- This ring is the bolting rim of a domed hatch cover on an underwater hull; one is needed a year.
- Above: the cover's rim, a steel cylinder 640 mm outside and 6.35 mm thick, is welded to it.
- Below: a flat hatch ring, 740 mm outside with a 380 mm opening, and a 2 mm rubber gasket squeezed to 1.6.
- Bolts: 16 M16 on a 696 mm circle, the first 11.25° from the centreline. Heads are 24 mm across flats and need a socket.
- Pressure: 0.6 bar outward in service, 3 bar either way in a fault.
- Sea water outside; the hatch is opened for service.

Outward pressure of 0.6 bar on the 640 mm cover lifts with 19 kN, only 1.2 kN a bolt. The 3 bar of a fault lift with 97 kN, or 6 kN a bolt, which is still little for an M16. Stiffness between bolts 136 mm apart therefore matters more than strength, and plate of 15.9 mm keeps the gasket evenly pressed.

The outside matches the hatch ring at 740. The bore is 580, so the ring runs some 24 mm inside the cover's wall: there is room for a weld on both sides, and the gasket gets a face 80 mm wide. Outside the wall, 14 mm remain to the corners of the bolt heads.

S355 welds readily to the steel cover. The ring is one flat profile, so the laser cuts it with its 17.5 mm bolt holes, and it is painted after welding.

The part in CadQuery (millimetres):

```python
"""Cover flange."""

import math
import cadquery as cq

T16 = 15.88
CLEAR = {3: 3.4, 4: 4.5, 5: 5.5, 6: 6.6, 8: 9, 10: 11, 12: 13.5, 16: 17.5, 20: 22, 24: 25, 30: 31, 36: 39, 42: 44}
HATCH_RING_D = 740
HATCH_BOLT_R = 348
HATCH_BOLTS = 16
COVER = dict(radius=320)


def sin(degrees):
    return math.sin(math.radians(degrees))


def cos(degrees):
    return math.cos(math.radians(degrees))


def clock(radius, angle):
    return radius * sin(angle), radius * cos(angle)


def circle_of(radius, count, offset=0.5):
    return [clock(radius, 360 / count * (k + offset)) for k in range(count)]


HATCH_BOLT_CIRCLE = circle_of(HATCH_BOLT_R, HATCH_BOLTS)
outer_r = HATCH_RING_D / 2
inner_r = COVER["radius"] - 30
t = T16
cut = HATCH_BOLT_CIRCLE
cut_d = CLEAR[16]

result = (
    cq.Workplane("XY")
    .circle(outer_r)
    .circle(inner_r)
    .pushPoints(cut)
    .circle(cut_d / 2)
    .extrude(t)
)
```
